We need the piece that holds the electronics inside a robot's pedestal and slides out backward with them. Datum: pedestal centre x=0, shoulder axis y=0, underside z=0, in mm.
- Rear panel: inner face y=175, M4 screws from outside at x=19, z=28 and 154.
- Guides at y=36 to 86: slots 2.4 wide about x=4, open from z=23 down to 14 and from 159 up to 168.
- Power supply, 0.85 kg, on the face x=3, reaching to x=−38: M3 at y=7 and 97, z=56 and 132.
- Boards on the other side, near faces at x=11, M3. Power: (y, z) = (−5, 28), (−5, 90), (98, 40.5), (98, 90). Control: y=−5 and 97, z=102 and 154.
- Earth screw M4 at y=138, z=28.
- Panel connectors and crossing wires need y=135 to 175, z=44 to 142.
- All passes a window x=±40, z=14 to 168.

Dry, warm air. 300 a year.

Supply and boards want opposite faces of one upright wall, and the guides take 2.4 mm, so I use a 2 mm sheet. DC01 takes pressed-in nuts and standoffs, conducts to the earth screw and is zinc plated. It is laser cut and bent along one line, which needs no tooling.

The sheet stands from z=17 to 165. That leaves 3 mm to the bottom of each slot, so the guides may sit on rough surfaces, and 6 mm of edge stays engaged at top and bottom.

Behind y=128, where the supply ends, I cut away the middle from z=36 to 146. Connectors and wires get that room. Two tabs 19 mm high remain, turned 90° against the panel, each with a pressed M4 nut, so both screws go in from outside. The lower tab also carries the earth nut. Supply holes are 3.4 mm, for screws from the board side; they are driven before the boards go on.

CAD program (build123d, mm):

```python
"""Carrier. Holds the supply on one side and the two boards on the other"""

from build123d import *

CLEAR = {2.5: 2.9, 3: 3.4, 4: 4.5, 5: 5.5, 6: 6.6, 8: 9}
CLINCH = {3: 4.2, 4: 5.4}  # holes for self-clinching nuts and standoffs
BASE_BACK = 175
CARRIER_X, CARRIER_T, CARRIER_Y, CARRIER_Z, CARRIER_TAB = 3, 2, (-25, 128), (17, 165), 19
CARRIER_SCREWS = [(19, 28), (19, 154)]
SUPPLY_Y = 52
SUPPLY_Z = 94
SUPPLY_SCREWS = [(SUPPLY_Y + y, SUPPLY_Z + z) for y in (-45, 45) for z in (-38, 38)]
EARTH_AT = (138, 28)
CARD_Y = 55
POWER_Z = 59
CONTROL_Z = 128
CARD_HOLES = [(x, y) for x in (-60, 42) for y in (-26, 26)]
POWER_HOLES = [(-60, -31), (-60, 31), (43, -18.5), (43, 31)]
UP = (0, 0, 1)
RIGHT = (1, 0, 0)
FORE = (0, -1, 0)
CUT = Mode.SUBTRACT


def at_y(points, y):
    return [(x, y, z) for x, z in points]


def at_x(points, x):
    return [(x, y, z) for y, z in points]


def facing(points, way):
    """A place at each point, with its z along way."""
    way = Vector(way)
    across = (0, 1, 0) if abs(way.X) > 0.99 else (1, 0, 0) if abs(way.Y) > 0.99 else Vector(0, 1, 0).cross(way)
    return [Plane(p, x_dir=across, z_dir=way).location for p in points]


def rod(d, length, points, way, mode=Mode.ADD):
    with Locations(*facing(points, way)):
        Cylinder(d / 2, length, align=(Align.CENTER, Align.CENTER, Align.MIN), mode=mode)


def hole(d, depth, points, way):
    rod(d, depth, points, way, CUT)


def outline(points, r=0):
    """A polygon with rounded corners; a third number in a point is that corner's own radius."""
    if sum(a[0] * b[1] - b[0] * a[1] for a, b in zip(points, [*points[1:], points[0]])) < 0:
        points = points[::-1]
    with BuildSketch() as shape:
        Polygon(*[p[:2] for p in points], align=None)
        for p in points:
            if radius := p[2] if len(p) > 2 else r:
                fillet(shape.vertices().sort_by_distance((p[0], p[1], 0))[0], radius)
    return shape.sketch


def oblong(x, y, r=0):
    return outline([(x[0], y[0]), (x[1], y[0]), (x[1], y[1]), (x[0], y[1])], r)


def along_z(sketch, z, mode=Mode.ADD):
    extrude(Plane.XY.offset(z[0]) * sketch, z[1] - z[0], dir=UP, mode=mode)


def along_x(sketch, x, mode=Mode.ADD):
    """The sketch is drawn in y and z."""
    extrude(Plane.YZ.offset(x[0]) * sketch, x[1] - x[0], dir=RIGHT, mode=mode)


def bent_strip(points, t):
    """The section of a sheet whose middle runs through the points, bent to an inside radius of t."""
    points = [Vector(p) for p in points]
    ways = [(b - a).normalized() for a, b in zip(points, points[1:])]
    sides = []
    for side in (1, -1):
        sides.append([])
        for p, a, b in zip(points, [ways[0], *ways], [*ways, ways[-1]]):
            q, turn = p + Vector(-a.Y - b.Y, a.X + b.X) * (side * t / 2 / (1 + a.dot(b))), a.cross(b).Z * side
            sides[-1].append((q.X, q.Y, 0 if abs(turn) < 1e-6 else t if turn > 0 else 2 * t))
    return outline(sides[0] + sides[1][::-1])


CARD_STANDOFFS = [(CARD_Y + y, middle + z) for middle, holes in ((POWER_Z, POWER_HOLES), (CONTROL_Z, CARD_HOLES)) for y, z in holes]

x, (low, high) = CARRIER_X + CARRIER_T / 2, CARRIER_Z
with BuildPart() as carrier:
    along_z(bent_strip([(x, CARRIER_Y[0]), (x, BASE_BACK - CARRIER_T / 2), (CARRIER_SCREWS[0][0] + 8, BASE_BACK - CARRIER_T / 2)], CARRIER_T), CARRIER_Z)
    along_x(oblong((CARRIER_Y[1], BASE_BACK + 10), (low + CARRIER_TAB, high - CARRIER_TAB), 4), (0, 40), CUT)
    hole(CLINCH[4], CARRIER_T, at_y(CARRIER_SCREWS, BASE_BACK), FORE)
    hole(CLEAR[3], CARRIER_T, at_x(SUPPLY_SCREWS, CARRIER_X), RIGHT)
    hole(CLINCH[3], CARRIER_T, at_x(CARD_STANDOFFS, CARRIER_X), RIGHT)
    hole(CLINCH[4], CARRIER_T, at_x([EARTH_AT], CARRIER_X), RIGHT)

result = carrier.part
```
